Splash water must stay off a wiper motor's control board, and this lid closes its nylon case without screws. The case's rim, 1.5 mm thick, has the corners (-77, -34.3), (-60.8, -34.3), (-60.8, -45.2), (-35.6, -45.2), (-35.6, -34.3), (-24.3, -34.3), (-10.9, -15.3), (-7.8, -8.5), (-39, -0.9), (-53, 9) and (-73, 9). Barbs 3.8 mm wide and 0.7 mm high, with their catching edge 7 mm below the rim, stand outside at (-69, -34.3), (-48.2, -45.2), (-29.5, -34.3), (-74.25, -4.5) and (-63, 9); a disc turns 6 mm above the rim, it gets up to 80 °C, and 150,000 lids a year should come from a mould without slides.

Five outside barbs ask for five loops that snap over them. I mould the lid in PA6, which stands the bending: each loop is 1.5 mm thick and gives way 0.6 mm over about 8 mm, so the strain is 1.5 x 1.5 x 0.6 / 8² = 2%.

Each loop hangs 9 mm below the rim, with a 4.4 mm window for the 3.8 mm barb. The window runs on up through the lid, so the mould's upper half can reach down and form it, and no slides are needed. Its lower bar sits 0.2 mm under the barb's edge.

The plate follows the case's outline and is 1.5 mm thick. An inner rim, 1.2 mm deep and 0.2 mm clear of the wall, centres it and makes a longer way for splashes. A small rib on top brings the height to 3.5 mm, still 2.5 mm under the disc.

The model, in CadQuery:

```python
"""Module lid, in its place on the case, whose rim lies at z = 46.5; x and y are the brief's."""

import math
import cadquery as cq

DRAFT = 0.6
LID_Z, LID_T, CASE_WALL = 46.5, 1.5, 1.5
SHROUD_X = (-60.8, -35.6)
SHROUD_Y = (-45.2, -34.3)
MODULE_OUTLINE = [(-77, SHROUD_Y[1]), (SHROUD_X[0], SHROUD_Y[1]), (SHROUD_X[0], SHROUD_Y[0]), (SHROUD_X[1], SHROUD_Y[0]), (SHROUD_X[1], SHROUD_Y[1]),
                  (-24.3, SHROUD_Y[1]), (-10.9, -15.3), (-7.8, -8.5), (-39, -0.9), (-53, 9), (-73, 9)]
LATCHES = [(-69, SHROUD_Y[1], -90), (-48.2, SHROUD_Y[0], -90), (-29.5, SHROUD_Y[1], -90), (-74.25, -4.5, 174.7), (-63, 9, 90)]  # x, y, facing
LATCH_W, LATCH_Z, LID_NUB = 4.4, 39.5, (-34, -10)


def module_outline(z, height, inset=0):
    """A plate of the module's outline with rounded corners."""
    outline = cq.Workplane("XY", origin=(0, 0, z)).polyline(MODULE_OUTLINE).close()
    if inset:
        outline = outline.offset2D(-inset, "intersection")
    return outline.extrude(height).edges("|Z").fillet(1.2)


def latch_block(at, x0, x1, width, z0, z1, draft=0):
    """A block at a latch that hangs from z0 and narrows toward z1."""
    x, y, facing = at
    angle = math.radians(facing)
    plane = cq.Plane(origin=(x, y, z0), xDir=(math.cos(angle), math.sin(angle), 0), normal=(0, 0, -1))
    return cq.Workplane(plane).center((x0 + x1) / 2, 0).rect(x1 - x0, width).extrude(z0 - z1, taper=draft)


def latch_window(at):
    bottom, top = LATCH_Z - 0.2, LID_Z + LID_T
    grow = (top - bottom) * math.tan(math.radians(DRAFT))
    return latch_block(at, -0.6 - grow, 4 + grow, LATCH_W + 2 * grow, top, bottom, DRAFT)


def make_lid():
    lid = module_outline(LID_Z, LID_T).faces(">Z").edges().fillet(0.5)
    rim = module_outline(LID_Z - 1.2, 1.2, CASE_WALL + 0.2).cut(module_outline(LID_Z - 1.2, 1.2, CASE_WALL + 1.2))
    nub = (
        cq.Workplane("XY", origin=(*LID_NUB, LID_Z + LID_T))
        .transformed(rotate=(0, 0, 15))
        .rect(3.6, 1.6)
        .extrude(2)
        .edges("|Z")
        .fillet(0.5)
    )
    lid = lid.union(rim).union(nub)
    for at in LATCHES:  # loops that snap over the barbs of the case
        lid = (
            lid.union(latch_block(at, 0.1, 1.6, LATCH_W + 3.4, LID_Z, LATCH_Z - 2, DRAFT))
            .union(latch_block(at, -1, 2.2, LATCH_W + 3.4, LID_Z + LID_T, LID_Z))
            .cut(latch_window(at))
        )
    return lid


result = make_lid()
```
